400,000 a year of a wheel's inner dome, for a cat toy car. It carries a stretched silicone tyre, drives it without slip, and shows as a white disc at the wheel's centre.

Heights count from the tyre's inner face, along the axle. Outside, the tyre is a dome 36 mm across that rises to 12.3. It is about 4 mm thick and has a central opening of 13.2 before stretching. This part fills that opening flush.

Inside is the wheel core. Its flange lies at height 1.5, out to radius 13, and a ring of radius 12 stands on it up to 3.1. Three posts at radius 7.8, 120° apart, end at 3.8 with 2.1 mm holes 2.4 deep. The central hub is 7.4 across and 8.7 high, and a latch in it reaches 10.2.

The joint to the core is permanent. Loads are 15 N from a paw and 12 mN m of drive.

A white, stiff dome that will be glued suits ABS, and everything can be drawn along the axle. The main dome lies 3.9 mm inside the tyre's outside. At the centre a crown of 13.5 mm rises through the tyre to height 12.3, a little larger than the unstretched opening, so the tyre's edge grips it.

Friction alone might let silicone creep round, so six ribs, 0.8 high and with draft 1.3 wide at the upper end to 1.5 at the foot, stand on the dome and key into the tyre. At about 14.5 mm radius each carries 12/14.5/6 = 0.14 N.

The wall is 1.6 mm between the ribs. The crown is hollowed as well, up to height 10.7, which clears the latch by 0.4 and avoids a thick lump that would sink. Three bosses land on the core's posts, and their 2 mm pins enter the holes. They centre the cap and keep it from turning. With 0.1 mm of play they don't hold it down, so it must be kept pressed on the core until the glue sets.

The part in FreeCAD (millimetres):

```python
"""Hub cap. The white dome under the tyre; only its crown shows."""

import math
import FreeCAD as App
import Part
from FreeCAD import Vector

DRAFT = 0.7
WALL = 1.6
WHEEL_R = 18
WHEEL_W = 12.3
EQUATOR = 1.5
DOME_R = 28
DOME_H = WHEEL_W - EQUATOR
CAP_R = 6.75
LIP_R = 13
TYRE_T = 3.9
TYRE_KEYS = 6
TYRE_KEY = (1.2, 0.8)
CAP_PINS = 3
CAP_PIN_R = 7.8
CAP_PIN_D = 2
CAP_PIN_SEAT = 3.8
ORIGIN, Z = Vector(0, 0, 0), Vector(0, 0, 1)


def sin(degrees):
    return math.sin(math.radians(degrees))


def cos(degrees):
    return math.cos(math.radians(degrees))


def slope(length):
    return abs(length) * math.tan(math.radians(DRAFT))


def post(at, d, tip, root):
    """A drafted round along Z: d at its tip, wider at its root."""
    return Part.makeCone(d / 2, d / 2 + slope(root - tip), abs(root - tip), Vector(*at, tip), Vector(0, 0, root - tip))


def rib(x0, x1, y0, y1, tip, root):
    """A drafted block along Z: these sizes at its tip, wider at its root."""
    wires = []
    for z, g in [(tip, 0), (root, slope(root - tip))]:
        corners = [(x0 - g, y0 - g), (x1 + g, y0 - g), (x1 + g, y1 + g), (x0 - g, y1 + g), (x0 - g, y0 - g)]
        wires.append(Part.makePolygon([Vector(x, y, z) for x, y in corners]))
    return Part.makeLoft(wires, True, True)


def turned(points):
    """A solid of revolution about Z through (radius, z)."""
    profile = Part.makePolygon([Vector(r, 0, z) for r, z in points + points[:1]])
    return Part.Face(profile).revolve(ORIGIN, Z, 360)


def dome(inset):
    """The wheel's dome of two arcs, on its equator and inset from the tread."""
    rim = (DOME_R**2 - WHEEL_R**2 - (DOME_R - DOME_H) ** 2) / (2 * (DOME_R - WHEEL_R))
    blend = math.degrees(math.atan2(DOME_R - DOME_H, WHEEL_R - rim))

    def on_side(angle):
        return Vector(WHEEL_R - rim + (rim - inset) * cos(angle), 0, EQUATOR + (rim - inset) * sin(angle))

    def on_crown(angle):
        return Vector((DOME_R - inset) * cos(angle), 0, WHEEL_W - DOME_R + (DOME_R - inset) * sin(angle))

    start, joint, top = on_side(0), on_crown(blend), Vector(0, 0, WHEEL_W - inset)
    centre = Vector(0, 0, EQUATOR)
    side = Part.Arc(start, on_side(blend / 2), joint)
    crown = Part.Arc(joint, on_crown((blend + 90) / 2), top)
    lines = [Part.LineSegment(top, centre), Part.LineSegment(centre, start)]
    profile = Part.Wire([curve.toShape() for curve in [side, crown] + lines])
    return Part.Face(profile).revolve(ORIGIN, Z, 360)


def keyed_dome(inset):
    """The hub cap's dome with the ribs that drive the tyre."""
    width, height = TYRE_KEY
    limit = dome(inset - height)
    key = rib(LIP_R - 4, LIP_R + 5, -width / 2, width / 2, WHEEL_W, EQUATOR)
    ribs = [key.rotated(ORIGIN, Z, 30 + 360 * k / TYRE_KEYS).common(limit) for k in range(TYRE_KEYS)]
    # The dome's seam lies under the first rib
    return dome(inset).rotated(ORIGIN, Z, 30).multiFuse(ribs).removeSplitter()


def cap_pins():
    return [(CAP_PIN_R * cos(360 * k / CAP_PINS), CAP_PIN_R * sin(360 * k / CAP_PINS)) for k in range(CAP_PINS)]


def cap_room():
    return dome(TYRE_T + WALL).fuse(dome(WALL).common(post((0, 0), 2 * (CAP_R - WALL), WHEEL_W, EQUATOR + 1)))


cap = keyed_dome(TYRE_T)
cap = cap.fuse(dome(0).common(post((0, 0), 2 * CAP_R, WHEEL_W + 0.1, EQUATOR + 1))).removeSplitter()
cap = cap.cut(cap_room())
for at in cap_pins():
    cap = cap.fuse(post(at, CAP_PIN_D + 0.8, CAP_PIN_SEAT, WHEEL_W).common(dome(TYRE_T + WALL / 2)))
    pin = turned([(0, 1.5), (CAP_PIN_D / 2 - 0.3, 1.5), (CAP_PIN_D / 2, 1.8), (CAP_PIN_D / 2, CAP_PIN_SEAT), (0, CAP_PIN_SEAT)])
    cap = cap.fuse(pin.translated(Vector(*at, 0)))

result = cap.removeSplitter()
Part.show(result)
```
